- Holds a stereo camera on the front bumper of a slow robot, looking forward and 20° down over the bumper's edge.
- Datum: the bumper's front edge, taken as the line where its front face and its flat top would meet. A 12 mm round takes off the corner itself.
- The bumper top is 15 mm plastic with two 4.5 mm holes, 95 mm behind the edge and 50 mm either side of the middle.
- Camera: 157 wide × 36 high × 47 mm deep, 0.34 kg. Its back has M4 threads 50 mm either side of its centre, and the cable leaves at the centre.
- The camera must not stand out past the bumper's edge, and should sit as far forward as that allows.
- Outdoor damp, light shocks from rough ground.
- Two a year.

One fold gives the camera its angle. The bracket is 3 mm 5052 sheet, 124 mm wide, bent up by 70° so that its flange leans forward 20° from upright. This alloy folds on a 3 mm inside radius without cracking, and the powder coat keeps the damp off.

The bend lies 70 mm behind the bumper's edge, 25 mm ahead of the bolt holes. The camera's centre sits 33 mm up the flange. Its lower front corner then clears the bumper by 2 mm, and its upper one stays almost 3 mm behind the edge.

The flange's flat part is 52 mm, enough to back the camera's whole height. A 16 mm hole behind the camera's centre passes the cable.

CAD program (CadQuery, mm):

```python
"""Stereo bracket. Its flange leans outward, toward -y, where the bumper's edge lies.
Origin on the bumper's top, at the middle of the line where the bend begins."""

import math

import cadquery as cq

SIDES = (-1, 1)  # left, right
RIGHT = (1, 0, 0)
CLEAR = {3: 3.4, 4: 4.5, 5: 5.5, 6: 6.6, 8: 9, 10: 11, 14: 15.5}  # ISO 273, medium
SHEET = 3
STEREO_SCREW = 50
STEREO_DIP = 20
STEREO_RISE = 33
STEREO_BRACKET, STEREO_BEND, STEREO_Y = (124, 38, 52), 70, 95  # width, foot, flange; bend and screws from the bumper's edge

width, foot, flange = STEREO_BRACKET
angle = math.radians(90 - STEREO_DIP)


def on_flange(rise, depth=0):
    """The (y, z) of a point at rise above the bend and at depth below the flange's outer face."""
    radius = 2 * SHEET - depth
    return (
        -radius * math.sin(angle) - rise * math.cos(angle),
        2 * SHEET - radius * math.cos(angle) + rise * math.sin(angle),
    )


STEREO_SEAT = cq.Plane(
    origin=(0, *on_flange(STEREO_RISE)),
    xDir=RIGHT,
    normal=(0, -math.sin(angle), -math.cos(angle)),
)

part = (
    cq.Workplane("YZ")
    .moveTo(foot, 0)
    .lineTo(0, 0)
    .tangentArcPoint(on_flange(0), relative=False)
    .lineTo(*on_flange(flange))
    .lineTo(*on_flange(flange, SHEET))
    .lineTo(*on_flange(0, SHEET))
    .tangentArcPoint((0, SHEET), relative=False)
    .lineTo(foot, SHEET)
    .close()
    .extrude(width / 2, both=True)
    .edges("|Z and >Y")
    .fillet(6)
)
part = (
    part.copyWorkplane(cq.Workplane("XY", origin=(0, 0, SHEET)))
    .pushPoints([(s * STEREO_SCREW, STEREO_Y - STEREO_BEND) for s in SIDES])
    .hole(CLEAR[4], SHEET)
)
part = (
    part.copyWorkplane(cq.Workplane(STEREO_SEAT))
    .pushPoints([(s * STEREO_SCREW, 0) for s in SIDES])
    .hole(CLEAR[4], SHEET)
)
part = part.copyWorkplane(cq.Workplane(STEREO_SEAT)).pushPoints([(0, 0)]).hole(16, SHEET)

result = part
```
